The lid of a toy's gearbox closes the tray at z = 37 (mm; x right, y forward, z from the floor), where the tray offers a 2 mm pin at (14.7, 13), a slot of 2.1 by 2.6 at (−18, 0) that points at it, and screw bosses at (−15, 12.5), (28.5, 5) and (0, −23.5). On it stand a motor at (0, 10), with a 6.15 boss and two M2 holes 12.4 apart, and two 3 mm arm pins, knurled where they are pressed in, at (±21, 8), whose hubs start at z = 44.5 and which a knock bends with 0.7 N m; in it a 3 mm spindle at (0, 16) ends at z = 38.3, under the motor; through it pass an 11.6 crank barrel at (0, −5) and 4 mm wing pins at (±15.5, −26), whose hubs start at z = 39. Over the crank a bar, 7 wide and 3.5 thick, slides 4 each way along x at z = 42.65, and eight 1 mm leads must rise ahead of the motor to z = 58; 200,000 a year.

Many axes meet here, so their places matter more than wear. ABS shrinks less than acetal and holds them better. The plate is 1.5 mm thick.

The tray's pin locates the lid in a 2.05 mm hole. One 2 mm peg in the slot stops it from turning; a second tight hole would fight the first. The wing pins pass with 0.3 mm of room for the same reason.

Each arm pin is gripped over 6.5 mm in a boss of 6.6 mm. The hole narrows from 3.07 mm at its mouth to 2.95 at its floor, so the knurl must measure at least 3.1 mm to grip all the way. The pin's pressure centres on two places about two thirds of the 6.5 mm apart, or 4.3 mm. 0.7 N m is then a couple of about 160 N, so two ribs brace each boss.

The crank turns in a bearing of 11.75 mm, raised to 3.5 mm in length. The bar slides on two guides, one on each side of the crank, in channels 7.3 mm wide. They are hollow between their ends, which keeps the walls thin.

A tube with a 4.8 mm bore takes the leads. They are laid in through a slit, 1.3 mm wide at the foot and 1.6 at the top, so plugs need not be threaded through. A lead of 1 mm can slip out again the same way, so a dab of hot melt at the top must hold them.

The model, in CadQuery:

```python
"""Gear lid."""

from math import atan2, degrees, hypot, radians, sqrt, tan
import cadquery as cq

LEFT, RIGHT = -1, 1  # as seen from behind
SIDES = (LEFT, RIGHT)
THIN = 1.5  # walls of the mechanism
RIB_DRAFT, TAPER = 0.6, -0.55  # ribs widen to their roots and holes narrow to their floors
ROOT_R = 0.5
GAP = 0.15  # round the crank, and between it and the bar
SMALL_CLEAR = 2.5
BODY_SEAM_Y = 8
WING_PIVOT = (15.5, -26)
SHOULDER_X = 21
MODULE = 0.5
PINION_Z = 10
WHEEL_Z = 50
DRIVER_Z = 24
CRANK_Z = 60
CENTRES = MODULE * (PINION_Z + WHEEL_Z) / 2  # from the tray's pin to the motor, and to the spindle
CRANK_Y, MOTOR_Y = -5, 10
SPINDLE_Y = CRANK_Y + MODULE * (DRIVER_Z + CRANK_Z) / 2
COMPOUND_AT = (sqrt(CENTRES ** 2 - ((SPINDLE_Y - MOTOR_Y) / 2) ** 2), (SPINDLE_Y + MOTOR_Y) / 2)
SHAFT_D = 2
SPINDLE_D = 3
RUN = 0.1
CRANK_D = 11.6
CRANK_TOP = 42.5
CRANK_BUSH_H = 2
YOKE_Z0 = CRANK_TOP + GAP
YOKE_T = 3.5
YOKE_W = 7
GUIDE_FROM = 8
GUIDE_TO = 17
GUIDE_W, GUIDE_WALL = YOKE_W + 0.3, 1.2
LEVER_Z0 = YOKE_Z0 + YOKE_T + 0.2
ROCKER_Z0 = 39
ROCKER_D = 8.4
ROCKER_PIN_D = 4
SHOULDER_PIN_D = 3
SHOULDER_PIN_Z0 = 38
SHOULDER_HUB_Z0 = 44.5
SHOULDER_BOSS_D = 6.6
LID_Z0 = 37
LID_TOP = LID_Z0 + THIN
TRAY_ROOMS = [((0, CRANK_Y), 32.6), ((0, SPINDLE_Y), 26.4), (COMPOUND_AT, 27.4)]  # a round room for each wheel: centre, diameter
LID_SCREWS, LID_EAR_D = [(-15, 12.5), (28.5, 5), (0, -23.5)], 6.4
LID_PEG = (-18, 0)
LID_PEG_D = 2
LID_PEG_L = 2.5
LID_PIN_ROOM = 0.3
DUCT_Y, DUCT_D, DUCT_WALL, DUCT_SLIT, DUCT_TOP = 22.6, 4.8, 1.2, 1.3, 58  # all leads are laid into it, ahead of the motor
MOTOR_D = 20.4
MOTOR_BOSS_D = 6.15
MOTOR_HOLES = 12.4


def peg_z(d, at, z0, z1, draft=RIB_DRAFT):
    """A round post or hole that is d across at z0 and widens by the draft toward z1."""
    length = abs(z1 - z0)
    cone = cq.Solid.makeCone(
        d / 2, d / 2 + length * tan(radians(draft)), length, cq.Vector(*at, z0), cq.Vector(0, 0, z1 - z0)
    )
    return cq.Workplane(obj=cone)


def rib(width, height, at, z0, z1, x_dir=(1, 0, 0), draft=RIB_DRAFT, corner=0):
    """A rectangular rib or pocket that has its size at z0 and widens by the draft toward z1."""
    length = abs(z1 - z0)
    ends = []
    for more in (0, length * tan(radians(draft))):
        end = cq.Sketch().rect(width + 2 * more, height + 2 * more)
        if corner:
            end = end.vertices().fillet(corner + more).reset()
        ends.append(end)
    plane = cq.Plane((*at, z0), x_dir, (0, 0, z1 - z0))
    return (
        cq.Workplane(plane)
        .placeSketch(ends[0], ends[1].moved(cq.Location((0, 0, length))))
        .loft(ruled=True)
    )


def web(start, end, thickness, foot, top):
    """An upright rib between two places in plan."""
    run = (end[0] - start[0], end[1] - start[1], 0)
    middle = ((start[0] + end[0]) / 2, (start[1] + end[1]) / 2)
    return rib(hypot(*run), thickness, middle, top, foot, x_dir=run)


def wing_pivots():
    return [(hand * WING_PIVOT[0], WING_PIVOT[1]) for hand in SIDES]


crank, duct, guide_l = (0, CRANK_Y), (0, DUCT_Y), GUIDE_TO - GUIDE_FROM

# the plate
lid = cq.Workplane("XY", origin=(0, 0, LID_Z0))
for centre, d in TRAY_ROOMS:
    lid = lid.moveTo(*centre).circle(d / 2 + THIN + 0.3).extrude(THIN)
for centre, width, height, corner in (
    (
        (0, (CRANK_Y + BODY_SEAM_Y + SHOULDER_BOSS_D) / 2),
        2 * SHOULDER_X + SHOULDER_BOSS_D + 2,
        BODY_SEAM_Y + SHOULDER_BOSS_D - CRANK_Y + 2,
        3,
    ),
    (crank, 2 * GUIDE_TO + 2, GUIDE_W + 2 * GUIDE_WALL + 2, 1),
):
    lid = lid.union(
        cq.Workplane("XY", origin=(*centre, LID_Z0))
        .rect(width, height)
        .extrude(THIN)
        .edges("|Z")
        .fillet(corner)
    )
for x, y in wing_pivots():
    lid = (
        lid.moveTo(x / 2, (y + CRANK_Y) / 2)
        .slot2D(hypot(x, y - CRANK_Y) + ROCKER_D + 1, ROCKER_D + 1, degrees(atan2(y - CRANK_Y, x)))
        .extrude(THIN)
    )
lid = lid.pushPoints([*LID_SCREWS, LID_PEG]).circle(LID_EAR_D / 2).extrude(THIN)

# guides, bosses and the duct, rounded at their roots
guides = [hand * (GUIDE_FROM + GUIDE_TO) / 2 for hand in SIDES]
for hand, x in zip(SIDES, guides):
    shoulder = (hand * SHOULDER_X, BODY_SEAM_Y)
    lid = lid.union(
        rib(guide_l, GUIDE_W + 2 * GUIDE_WALL, (x, CRANK_Y), YOKE_Z0 + YOKE_T - 0.1, LID_TOP, corner=ROOT_R)
    )
    lid = lid.union(peg_z(SHOULDER_BOSS_D, shoulder, SHOULDER_HUB_Z0 - 0.05, LID_TOP))
    for end in ((hand * (MOTOR_D / 2 + 0.8), BODY_SEAM_Y), (hand * (GUIDE_TO - 3), CRANK_Y + GUIDE_W / 2 + 0.5)):  # ribs that brace the shoulder's boss
        lid = lid.union(web(shoulder, end, THIN, LID_TOP, YOKE_Z0 + 1))
lid = lid.union(peg_z(DUCT_D + 2 * DUCT_WALL + 0.4, duct, DUCT_TOP, LID_TOP))
plate_top = lid.faces("|Z").filter(lambda face: abs(face.Center().z - LID_TOP) < 0.01).val()
roots = [edge for wire in plate_top.innerWires() for edge in wire.Edges()]
lid = lid.newObject(roots).fillet(ROOT_R)

# the duct's bore and slit
lid = lid.cut(peg_z(DUCT_D, duct, LID_TOP, DUCT_TOP).faces("<Z").edges().fillet(ROOT_R))
lid = lid.cut(rib(DUCT_D, DUCT_SLIT, (-DUCT_D / 2, DUCT_Y), LID_TOP, DUCT_TOP, draft=0.5))

# holes for the screws, the shafts and the motor
lid = lid.pushPoints(LID_SCREWS).circle(SMALL_CLEAR / 2).cutBlind(THIN)
for at, d in (((0, SPINDLE_Y), SPINDLE_D + RUN), (COMPOUND_AT, SHAFT_D + RUN / 2), ((0, MOTOR_Y), MOTOR_BOSS_D + RUN)):
    lid = lid.moveTo(*at).circle(d / 2).cutBlind(THIN)
lid = lid.pushPoints([(hand * MOTOR_HOLES / 2, MOTOR_Y) for hand in SIDES]).circle(1.1).cutBlind(THIN)

# the peg below the plate
lid = lid.union(
    cq.Workplane("XY", origin=(*LID_PEG, LID_Z0))
    .circle(LID_PEG_D / 2)
    .extrude(-LID_PEG_L)
    .faces("<Z")
    .edges()
    .chamfer(0.3)
)

# the crank's bush
lid = lid.union(peg_z(CRANK_D + 2.6, crank, LID_TOP + CRANK_BUSH_H, LID_TOP))
lid = lid.cut(peg_z(CRANK_D + GAP, crank, LID_Z0, CRANK_TOP, -RIB_DRAFT))
lid = lid.cut(peg_z(CRANK_D + GAP, crank, LID_Z0 + 0.3, LID_Z0, 40))

for hand, x, pivot in zip(SIDES, guides, wing_pivots()):  # the yoke slides on the two ends of each guide, between its cheeks
    lid = lid.cut(rib(guide_l + 1, GUIDE_W, (x, CRANK_Y), YOKE_Z0 - 0.05, LEVER_Z0))
    lid = lid.cut(
        rib(guide_l - 2 * GUIDE_WALL, GUIDE_W - 0.2, (x, CRANK_Y), LID_TOP, YOKE_Z0)
        .edges("not >Z")
        .fillet(ROOT_R)
    )
    lid = lid.union(peg_z(ROCKER_D - 1, pivot, ROCKER_Z0 - 0.05, LID_TOP))
    lid = lid.cut(
        cq.Workplane("XY", origin=(*pivot, LID_Z0))
        .circle((ROCKER_PIN_D + LID_PIN_ROOM) / 2)
        .extrude(ROCKER_Z0 - LID_Z0)
    )
    lid = lid.cut(
        peg_z(SHOULDER_PIN_D + 0.07, (hand * SHOULDER_X, BODY_SEAM_Y), SHOULDER_HUB_Z0, SHOULDER_PIN_Z0, TAPER)
    )

result = lid
```
